The top cover of a robot body keeps dust off the axes and lies between upright skins that leave 2,294 x 908 mm. From its centre, M8 threads in the frame below are at x = 0, ±500 and ±1,000, y = ±429 mm, and M12 lifting threads at (±1,114.5, ±421.5). An air tank is bolted through it with M8 at x = 150 and 640, y = -365 and 65; a post's foot likewise at (-490, -300) and (-490, -180). Frame tubes carry both. A 0.95 kg valve hangs below: its 38 mm neck passes at (965, -150), with M6 screws 40 mm either side in y. Cable glands M40 and M25 sit at (-800, 140) and (10, -260). Forty a year.

Since the frame carries tank and post, this sheet only has to close the body and bear a light valve. I use 3 mm 5052: 2,288 x 902 x 3 mm weighs 16.6 kg, where steel would weigh 49 kg at the top of the machine.

It is one flat laser-cut piece with no joint to leak dust, and leaves a 3 mm seam to the skins all round. M8 screws pass through 10 mm holes and the lifting bolts through 14 mm, because the threads below belong to a welded frame. The valve's neck gets a 40 mm hole and its two screws 6.6 mm. Gland holes are 40.5 and 25.5 mm, close enough for their sealing faces to cover.

The part in CadQuery (millimetres):

```python
"""Roof."""

import cadquery as cq

WIDTH = 2300
DEPTH = 914
SKIN, SEAM = 3, 3
LEG = 65
TUBE = 50
FRAME_X = WIDTH / 2 - SKIN
FRAME_Y = DEPTH / 2 - SKIN
LEG_X, LEG_Y = FRAME_X - LEG / 2, FRAME_Y - LEG / 2
LEG_BOLT = 12
ROOF_SCREWS_X = range(-1000, 1001, 500)
TANK_AT = (395, -150)
TANK_FEET = (490, 430)
TANK_BOLTS = [(TANK_AT[0] + i * TANK_FEET[0] / 2, TANK_AT[1] + j * TANK_FEET[1] / 2) for i in (-1, 1) for j in (-1, 1)]
AIR_POST_AT = (-490, -240)
AIR_FOOT_PITCH = 120
AIR_FOOT_BOLTS = [(AIR_POST_AT[0], AIR_POST_AT[1] + s * AIR_FOOT_PITCH / 2) for s in (-1, 1)]
MANIFOLD_AT = (965, -150)
MANIFOLD_PITCH = 80
MANIFOLD_HOLE = 40
CONDUIT_Y = 140
GLAND_HOLE = 40.5
ROOF_GLAND_AT = (-800, CONDUIT_Y)
ROOF_CORD_AT = (10, -260)
CORD_HOLE = 25.5
SKIN_HOLE = 10  # for M8; the frame's threads are drilled from jigs after welding
CLEAR = {3: 3.4, 4: 4.5, 5: 5.5, 6: 6.6, 8: 9, 12: 14}

ROOF_SCREWS = [(x, s * (FRAME_Y - TUBE / 2)) for x in ROOF_SCREWS_X for s in (-1, 1)]

roof = (
    cq.Workplane("XY")
    .box(2 * (FRAME_X - SEAM), 2 * (FRAME_Y - SEAM), SKIN, centered=(True, True, False))
    .edges("|Z")
    .fillet(3)
    .faces(">Z")
    .workplane(origin=(0, 0, 0))
    .rect(2 * LEG_X, 2 * LEG_Y, forConstruction=True)
    .vertices()
    .hole(CLEAR[LEG_BOLT])
    .pushPoints(ROOF_SCREWS + TANK_BOLTS + AIR_FOOT_BOLTS)
    .hole(SKIN_HOLE)
    .pushPoints([ROOF_GLAND_AT])
    .hole(GLAND_HOLE)
    .pushPoints([ROOF_CORD_AT])
    .hole(CORD_HOLE)
    .pushPoints([MANIFOLD_AT])
    .hole(MANIFOLD_HOLE)
    .pushPoints([(MANIFOLD_AT[0], MANIFOLD_AT[1] + s * MANIFOLD_PITCH / 2) for s in (-1, 1)])
    .hole(CLEAR[6])
)

result = roof
```
